The right fin of a manta-like swimming robot needs a stiff leading edge that carries a soft film behind it. Put the datum where the front edge leaves the body, 1 mm behind the body's front corner, x outward and y forward. The edge sweeps back 33° and ends at x = 62.5, where it meets the fin's trailing edge, a straight line from (0, −87). At the body the piece is glued under a rail 0.4 mm thick, in a pocket 0.415 mm high that reaches 4.9 mm inward. The pocket is open to the front, and its rear side runs parallel to the swept edge from (0, −7.6). Its underside must lie flush with the body's, since the film is glued across both. It works in water under 0.05 N, normally spread along its length, at worst at the tip, and should bend less than 2 mm under the spread load. Five are made a year.

Spread along 74.5 mm, 0.05 N bends a 6 x 0.8 mm strip of phenolic laminate by 0.05 × 74.5³/(8 × 7000 × 0.256) = 1.4 mm, so dearer carbon is not needed. The weave runs along the strip.

The pocket is thinner than the strip, so the root is rebated from above to 0.415 mm and the underside stays flat for the film. The step left by the rebate, about 0.4 mm high, stops against the rail's outer edge and sets the spar's position. The root reaches 4.5 mm inward and gives about 29 mm² of glue.

The root is the weak section. With the load at the tip it sees 3.1 N mm/(7.15 × 0.415²/6) = 15 MPa. The rebate is cut first, then the outline is routed, with its end trimmed along the fin's trailing edge.

CAD program (FreeCAD, mm):

```python
"""Right spar. The leading edge. Its root is rebated to lie under the rail, flush with the body's underside, and its shoulder
stops on the rail's edge. Origin: where its front edge leaves the frame."""

import math
import FreeCAD as App
import Part
from FreeCAD import Vector

BODY_LENGTH = 90
BODY_WIDTH = 39
CORNER_R = 1
SMALL_R = 0.5
SWEEP = 33
SPAR_WIDTH = 6
SPAR_SETBACK = 1  # from the frame's front corner to the leading edge
SPAR_LAP = 4.5  # the rebated root under the rail
TIP_X = 82  # from the body's centre line to where the leading and the trailing edge cross
TRAIL_SETBACK = 2  # from the frame's rear corner to the trailing edge
MEMBRANE_T = 0.13  # as stretched
ELECTRODE_T = 0.03  # between the body's two membranes
MUSCLE_T = 2 * MEMBRANE_T + ELECTRODE_T
SPAR_T = 0.8
BACKING_T = 0.125
ROOT_T = MUSCLE_T + BACKING_T  # of a spar, under the rail
SIDE_X = BODY_WIDTH / 2
SLOPE = math.tan(math.radians(SWEEP))
SPAR_CHORD = SPAR_WIDTH / math.cos(math.radians(SWEEP))
FIN_REACH = TIP_X - SIDE_X
FIN_ROOT = BODY_LENGTH - SPAR_SETBACK - TRAIL_SETBACK


def upright_edges(shape):
    """The edges along Z, from the root to the tip."""
    edges = [e for e in shape.Edges if e.BoundBox.ZLength > SPAR_T / 2]
    return sorted(edges, key=lambda e: e.CenterOfMass.x)


heel = FIN_REACH * (1 - SPAR_CHORD / FIN_ROOT)  # where its rear edge meets the fin's trailing edge
points = [
    Vector(-SPAR_SETBACK / SLOPE, SPAR_SETBACK, 0),
    Vector(-SPAR_LAP, SPAR_SETBACK, 0),
    Vector(-SPAR_LAP, SPAR_LAP * SLOPE - SPAR_CHORD, 0),
    Vector(heel, -heel * SLOPE - SPAR_CHORD, 0),
    Vector(FIN_REACH, -FIN_REACH * SLOPE, 0),
]
plan = Part.Face(Part.makePolygon(points + points[:1]))
part = plan.extrude(Vector(0, 0, SPAR_T))
part = part.makeFillet(CORNER_R, upright_edges(part)[-2:])
part = part.makeFillet(SMALL_R, upright_edges(part)[:2])
part = part.cut(Part.makeBox(2 * SPAR_LAP, 4 * SPAR_CHORD, SPAR_T, Vector(-2 * SPAR_LAP, -2 * SPAR_CHORD, ROOT_T)))

result = part
Part.show(result)
```
